Last gear and output shaft of a hobby servo, in one piece; 200,000 a year. Sizes in mm, z from the foot of its lower journal. The journal, ø5.2, ends at z 2.6 and carries the gear's weight. A bushing of ø6.18 spans z 8.5 to 10.4; the case ends at 11.6. The driving pinion stands 11.4 away: 12 teeth, module 0.55, 27.5°, unshifted, ø7.76, z 0 to 4.8. The ratio is 2.5, backlash 0.04. Above that pinion, up to z 7.9, turns a ø14.8 wheel. Clear radius in the case: 8.75. A potentiometer shaft, ø3 with flats 1.8 apart, reaches z 5.1; it must follow without play and take no side load. Horns have a 25-tooth spline, 5.9 across, and a 2.6 tapping screw. Case ribs from z 5.5 up, outside radius 4.6, stop a 2.4 wide tab at ±105°. Loads: 0.37 N m, and 37 N at the shaft's end.

Acetal suits a piece that is gear, journal and spline at once: it slides well and moulds accurately. The 30 teeth carry 370 / 8.14 = 45 N over a 4.3 mm face. A dish in the upper side thins the web to 1.9 mm, closer to the rim's thickness, so the gear shrinks evenly.

The hub is 7.4 mm across at its top, slightly more below for draft, and passes the neighbouring wheel by 0.27 mm. Above it a 6.1 mm shaft runs in the bushing with 0.08 mm of play, as does the bore on its journal. The spline's root, 5.4 mm round a 2.2 mm screw hole, sees 12 MPa of torsion.

The potentiometer's flats enter a socket where four crush ribs grip them by 0.04 mm on each side. The socket is 0.15 mm longer at each end of the flats, so the shaft can shift that way. Across the flats the ribs hold it, and its 9 mm of free length bends with the bearing play, 0.04 mm to each side. In glass-filled PBT that takes about 2 N if its end can pivot in the ribs, and up to four times as much if they keep it upright. So the need for no side load is missed. To meet it, the socket must be widened for a small slider, as in an Oldham coupling: the shaft shifts in it along the flats, and it shifts in the gear across them, with crush ribs in both places against play. As drawn, the potentiometer has to stand the load.

The stop tab reaches radius 7.4 and is joined to hub and web. Three gate wells, 0.3 mm deep, keep the scars under the lower face.

The model, in CadQuery:

```python
"""Output gear. The solid's z 0 is the foot of its lower journal.

Constants ending in _Z count from the ground under the servo, 27.5 lower. Gears 1 to 3 are the train that drives this one.
"""

import math
import cadquery as cq

OUTPUT_CENTRES = 11.4
DEEP_DRAFT, SHUT_OFF = 0.55, 3.0
TOP_WALL = 1.1
INNER_R = 0.4
LEAD_IN = 0.3
DECK_Z = 37.3
CEILING_Z = DECK_Z - TOP_WALL
FLOOR_Z = 23.2
JOURNAL_D = 5.2
JOURNAL_H = 2.6
MODULE, PRESSURE_ANGLE, BACKLASH = 0.55, 27.5, 0.04
PINION_TEETH, WHEEL_TEETH = 12, 30
PINION_D, WHEEL_D = 7.76, 17.1
TIP_CLEARANCE = 0.25                                # in modules
END_PLAY, FLOOR_GAP, GEAR_GAP = 0.2, 0.4, 0.5       # of each column; under gear 1; between wheels that pass each other
GEAR_1_FACE = 1.0
GEAR_2_FACE = 1.9
OUTPUT_FACE = 4.3
GEAR_1_Z = FLOOR_Z + FLOOR_GAP
GEAR_2_Z = GEAR_1_Z + GEAR_1_FACE + GEAR_GAP
OUTPUT_Z = GEAR_2_Z + GEAR_2_FACE + GEAR_GAP
GATES, WELL_D, WELL_DEPTH = 3, 1.6, 0.3             # wells keep the scars of the pin gates under the running faces
OUTPUT_GATE_R = 4.3
JOURNAL_Z = OUTPUT_Z + JOURNAL_H
OUTPUT_DISH_D, OUTPUT_DISH = 11.8, 2.4
BUSH_Z = CEILING_Z - 0.2                            # the bushing stands proud of the ceiling
HUB_D, HUB_Z = 7.4, BUSH_Z - END_PLAY
SHAFT_D, SPLINE_Z, TIP_Z = 6.1, 39.9, 43.2
SPLINE_TEETH, SPLINE_D, SPLINE_ROOT_D = 25, 5.9, 5.4     # standard 25-tooth servo spline
HORN_HOLE_D, HORN_HOLE_DEPTH = 2.2, 9.0             # for the horn's 2.6 tapping screw
TAB_W, TAB_R, TAB_Z = 2.4, 7.4, 35.7                # stop tab
CRUSH_R, CRUSH_PITCH, CRUSH = 0.3, 1.5, 0.04        # ribs that grip the potentiometer's flats without play
SOCKET_FLOAT = 0.15                                 # the flats slide this far along their socket and bend across it, so the potentiometer is no bearing
BEARING_PLAY = 0.08
POT_SHAFT_D, POT_FLATS, POT_TIP_Z = 3.0, 1.8, JOURNAL_Z + 2.5


def level(z):
    return cq.Workplane("XY", origin=(0, 0, z))


def polar(r, angle):
    return r * math.cos(angle), r * math.sin(angle)


def involute(angle):
    return math.tan(angle) - angle


def wheel_plan():
    """An involute spur gear's outline, with a tooth on +x.

    Its shift is what leaves the stage's backlash at the stage's centres.
    """
    alpha, pitch = math.radians(PRESSURE_ANGLE), 2 * math.pi / WHEEL_TEETH
    both = PINION_TEETH + WHEEL_TEETH
    working = math.acos(MODULE * both / 2 * math.cos(alpha) / OUTPUT_CENTRES)
    shift = both * (involute(working) - involute(alpha) - BACKLASH / (2 * OUTPUT_CENTRES)) / (2 * math.tan(alpha))
    base = MODULE * WHEEL_TEETH / 2 * math.cos(alpha)
    tip, root = WHEEL_D / 2, OUTPUT_CENTRES - PINION_D / 2 - TIP_CLEARANCE * MODULE
    foot = root + 0.2 * MODULE                      # the rounded root runs into the flank here

    def half(r):
        return (math.pi / 2 + 2 * shift * math.tan(alpha)) / WHEEL_TEETH + involute(alpha) - involute(math.acos(base / r))

    radii = [foot + (tip - foot) * (k / 4) ** 1.5 for k in range(5)]
    flank = [(r, half(r)) for r in radii]
    plan = level(0).moveTo(*polar(foot, -flank[0][1]))
    for k in range(WHEEL_TEETH):
        mid = k * pitch
        rise = [polar(r, mid - a) for r, a in flank]
        fall = [polar(r, mid + a) for r, a in reversed(flank)]
        plan = (
            plan.spline(rise[1:], includeCurrent=True)
            .threePointArc(polar(tip, mid), fall[0])
            .spline(fall[1:], includeCurrent=True)
            .threePointArc(polar(root, mid + pitch / 2), polar(foot, mid + pitch - flank[0][1]))
        )
    return plan.close()


def drafted(z, d, height, angle):
    """A disc of diameter d at z drawn up (or down) by height, with sides that lean in by angle."""
    depth = abs(height)
    return cq.Solid.makeCone(
        d / 2,
        d / 2 - depth * math.tan(math.radians(angle)),
        depth,
        cq.Vector(0, 0, z),
        cq.Vector(0, 0, math.copysign(1, height)),
    )


def lead_in(z, d, way):
    """The chamfer at the mouth of a hole of diameter d, which runs from z up (way 1) or down (-1)."""
    return drafted(z, d + 2 * LEAD_IN, way * (LEAD_IN + 0.05), 45)


def spline_plan(z):
    """Round-topped serrations: crests and troughs are arcs that meet half way up."""
    quarter, middle = math.pi / 2 / SPLINE_TEETH, (SPLINE_D + SPLINE_ROOT_D) / 4
    plan = level(z).moveTo(*polar(middle, -quarter))
    for k in range(2 * SPLINE_TEETH):
        apex = (SPLINE_ROOT_D if k % 2 else SPLINE_D) / 2
        plan = plan.threePointArc(polar(apex, 2 * k * quarter), polar(middle, (2 * k + 1) * quarter))
    return plan.close()


def make_socket():
    """The socket for the potentiometer shaft's two flats, with its crush ribs and lead-in."""
    depth = POT_TIP_Z - JOURNAL_Z + 0.4
    ribs = (
        level(JOURNAL_H)
        .rarray(CRUSH_PITCH, POT_FLATS + 2 * (CRUSH_R - CRUSH), 2, 2)
        .circle(CRUSH_R)
        .extrude(depth)
    )
    socket = (
        level(JOURNAL_H)
        .circle(POT_SHAFT_D / 2 + SOCKET_FLOAT)
        .extrude(depth)
        .intersect(level(JOURNAL_H).rect(2 * POT_SHAFT_D, POT_FLATS + SOCKET_FLOAT).extrude(depth))
        .cut(ribs)
    )
    play = SOCKET_FLOAT + LEAD_IN
    mouth = (
        level(JOURNAL_H)
        .rect(2 * POT_SHAFT_D, POT_FLATS + play)
        .extrude(LEAD_IN + 0.1, taper=45)
        .intersect(drafted(JOURNAL_H, POT_SHAFT_D + 2 * play, LEAD_IN + 0.1, 45))
    )
    return socket, mouth


def make_output_gear():
    web, tip = OUTPUT_FACE - OUTPUT_DISH, TIP_Z - OUTPUT_Z
    hub_top = HUB_Z - OUTPUT_Z
    gear = (
        wheel_plan()
        .extrude(OUTPUT_FACE)
        .cut(drafted(OUTPUT_FACE, OUTPUT_DISH_D, -OUTPUT_DISH, SHUT_OFF))
        .union(drafted(hub_top, HUB_D, web - hub_top, -DEEP_DRAFT))
    )
    gear = gear.edges("%CIRCLE").filter(lambda e: abs(e.Center().z - web) < 0.01).fillet(INNER_R)

    # the stop tab
    tab = (
        level(web)
        .center(-TAB_R / 2, 0)
        .rect(TAB_R, TAB_W)
        .extrude(TAB_Z - OUTPUT_Z - web, taper=DEEP_DRAFT)
    )
    gear = gear.union(tab).union(level(hub_top).circle(SHAFT_D / 2).extrude(SPLINE_Z - HUB_Z))
    gear = gear.faces(">Z").edges().chamfer((SHAFT_D - SPLINE_D) / 2 - 0.02)
    gear = gear.union(spline_plan(SPLINE_Z - OUTPUT_Z).extrude(TIP_Z - SPLINE_Z))

    # the lead-in for the horn
    horn_lead_in = (
        cq.Workplane("XZ")
        .polyline([(SPLINE_D / 2 - 0.2, tip), (SPLINE_D / 2 + 0.1, tip - 0.3), (SPLINE_D / 2 + 0.1, tip)])
        .close()
        .revolve(360, (0, 0, 0), (0, 1, 0))
    )
    gear = (
        gear.cut(horn_lead_in)
        .cut(drafted(tip, HORN_HOLE_D, -HORN_HOLE_DEPTH, DEEP_DRAFT))
        .cut(lead_in(tip, HORN_HOLE_D, -1))
    )

    # Lower bearing bore, and the socket that turns the potentiometer
    bore_d = JOURNAL_D + BEARING_PLAY
    socket, mouth = make_socket()
    gear = (
        gear.cut(level(0).circle(bore_d / 2).extrude(JOURNAL_H))
        .cut(lead_in(0, bore_d, 1))
        .cut(socket)
        .cut(mouth)
    )

    gate_wells = (
        level(0)
        .polarArray(OUTPUT_GATE_R, 180, 360, GATES)
        .circle(WELL_D / 2)
        .extrude(WELL_DEPTH, taper=30)
    )
    return gear.cut(gate_wells)


result = make_output_gear()
```
